Closing the underside of a miniature servo, this part meets a case of 28.6 x 13 mm whose seam lies 1.8 mm above the servo's base, and whose round-ended inner room measures 25.8 x 11.4 mm. Four M1.6 screws with heads 2.8 mm across and 1.2 high pass up through it, 1.5 mm in from the sides at each corner. A circuit board's underside lies at 2.2 mm, with small parts hanging from it, none of them near the corners, and a 9 x 8 mm soft pad, 1.5 mm thick when free, must carry the heat of one chip into this part; a cable boot reaches 1.7 mm in from the case's outer face at one end. We make 2,000 a year.

Heat has to pass through, so the cover is 6061-T6, milled from flat bar in two set-ups.

A well of 23 x 10 mm goes down to 1.05 mm above the base. That gives 1.15 mm under the board, less than the free pad, so the pad is squeezed against the floor. The screw heads sit in corner recesses 1.0 mm deep, with 0.8 mm of metal left above them; they stand 0.2 mm proud.

Recess and well must not meet in plan, because only 0.05 mm would remain between them. The well's corners therefore have a radius of 4 mm, which keeps the two about 1 mm apart.

A lip 0.2 mm high locates the cover in the case's room and stops short of the board by the same amount. It is cut back at the cable end, where the boot sits.

The model, in build123d:

```python
"""Bottom cover."""

from build123d import *

LENGTH, WIDTH, HEIGHT, CORNER_R = 28.6, 13.0, 32.6, 0.9
LOWER_SEAM = 1.8
SEAM_BREAK = 0.1
RELIEF_L, RELIEF_W, RELIEF_H, RELIEF_R, BASE_CHAMFER = 3.1, 3.2, 1.0, 1.6, 0.3
SCREW_INSET = 1.5
SCREW_HOLE_D = 1.8
SCREW_PLACES = [(a * (LENGTH / 2 - SCREW_INSET), b * (WIDTH / 2 - SCREW_INSET)) for a, b in ((1, 1), (-1, 1), (-1, -1), (1, -1))]
ROOM_L = 25.8
ROOM_W = 11.4
ROOM_R = 2.1
SPIGOT_PLAY = 0.04
FLOOR_T, LIP_H, WELL_L, WELL_W, WELL_R = 1.05, 0.2, 23.0, 10.0, 4.0
BOOT_WALL = 0.9
BOOT_INNER_T = 0.8
MAIN_BOARD_END = -LENGTH / 2 + BOOT_WALL + BOOT_INNER_T + 0.2
FROM_LEFT = (Align.MIN, Align.CENTER)


def level(z):
    return Plane.XY.offset(z)


def top_edges(part):
    return part.faces().sort_by(Axis.Z)[-1].outer_wire().edges()


def bottom_edges(part):
    return part.faces().sort_by(Axis.Z)[0].outer_wire().edges()


def body_outline(end=LENGTH / 2):
    with BuildSketch(mode=Mode.PRIVATE) as outline:
        with Locations((-LENGTH / 2, 0)):
            RectangleRounded(LENGTH / 2 + end, WIDTH, CORNER_R, align=FROM_LEFT)
    return outline.sketch


def room_outline(end=None, inset=0.0):
    """The room inside the case, round at both ends, or cut off at x = end with milled corners."""
    with BuildSketch(mode=Mode.PRIVATE) as outline:
        SlotOverall(ROOM_L - 2 * inset, ROOM_W - 2 * inset)
        if end is not None:
            with Locations((end - inset, 0)):
                Rectangle(ROOM_L, WIDTH, align=FROM_LEFT, mode=Mode.SUBTRACT)
            fillet(outline.vertices().group_by(Axis.X)[-1], ROOM_R - inset)
    return outline.sketch


def well_outline():
    with BuildSketch(mode=Mode.PRIVATE) as outline:
        RectangleRounded(WELL_L, WELL_W, WELL_R)
    return outline.sketch


def lip_outline():
    """The lip of the bottom cover, cut back at the boot."""
    with BuildSketch(mode=Mode.PRIVATE) as outline:
        add(room_outline(inset=SPIGOT_PLAY))
        with Locations((MAIN_BOARD_END, 0)):
            Rectangle(LENGTH, WIDTH, align=FROM_LEFT, mode=Mode.INTERSECT)
    return outline.sketch


with BuildPart() as cover:
    extrude(body_outline(), LOWER_SEAM)
    chamfer(bottom_edges(cover), BASE_CHAMFER)
    chamfer(top_edges(cover), SEAM_BREAK)
    with BuildSketch():
        with GridLocations(LENGTH, WIDTH, 2, 2):
            RectangleRounded(2 * RELIEF_L, 2 * RELIEF_W, RELIEF_R)
    extrude(amount=RELIEF_H, mode=Mode.SUBTRACT)
    extrude(level(LOWER_SEAM) * lip_outline(), LIP_H)
    extrude(level(FLOOR_T) * well_outline(), LOWER_SEAM, mode=Mode.SUBTRACT)  # for the thermal pad and the parts under the board
    with Locations(*SCREW_PLACES):
        Hole(SCREW_HOLE_D / 2, HEIGHT)

result = cover.part
```
